- Base of a removable bracket that carries the ball joints of two hydraulic legs.
- It lies on a pad of 170 x 200 mm. From the pad's centre there are M12 threads at ±65, ±80 mm and two 10 mm dowels at ±65, 0, standing 14 mm proud.
- On top stands a lug 25 mm thick and 180 mm wide along the 200 mm side. It leans 21 degrees, and its outer face meets this piece 10 mm outward of the centre.
- When both legs pull at full pressure, each outer screw is loaded with 9.8 kN.
- A replacement bracket must return to the same place without fitting work.
- 720 a year; indoor air.

The two outer screws pull 2 × 9.8 kN, 55 mm from the lug's face, and bend the plate with 1.08 kN·m. At 200 mm wide and 15 mm thick its section modulus is 7,500 mm³, so it sees about 145 MPa. S355 leaves more than a factor of two next to a weld.

The outline copies the pad, 170 × 200 mm with 10 mm corners. That leaves 10 mm beyond each end of the lug for the weld to run round. The plate is cut by laser and its holes are drilled.

Four 13.5 mm holes clear the M12 screws, so the screws do not fight the dowels. One dowel hole is 10.2 mm and sets the position. The other is 10.5 mm and only stops the foot from turning, so small errors in the dowels' spacing cannot jam it. The 15 mm thickness also covers the dowels' 14 mm.

CAD program (CadQuery, mm):

```python
"""Lug foot."""

import cadquery as cq

FOOT_SIZE = (170, 200)
FOOT_T = 15
FOOT_BOLTS = (130, 160)
FOOT_CORNER = 10
DOWELS, DOWEL_CLEARS = [(s * FOOT_BOLTS[0] / 2, 0) for s in (-1, 1)], (10.2, 10.5)  # the first places the foot, the second only clocks it


t = FOOT_T

part = (
    cq.Workplane("XY")
    .box(*FOOT_SIZE, t, centered=(True, True, False))
    .edges("|Z")
    .fillet(FOOT_CORNER)
    .cut(cq.Workplane("XY").rarray(*FOOT_BOLTS, 2, 2).circle(13.5 / 2).extrude(t))
)
for at, d in zip(DOWELS, DOWEL_CLEARS):
    part = part.cut(cq.Workplane("XY").center(*at).circle(d / 2).extrude(t))

result = part
```
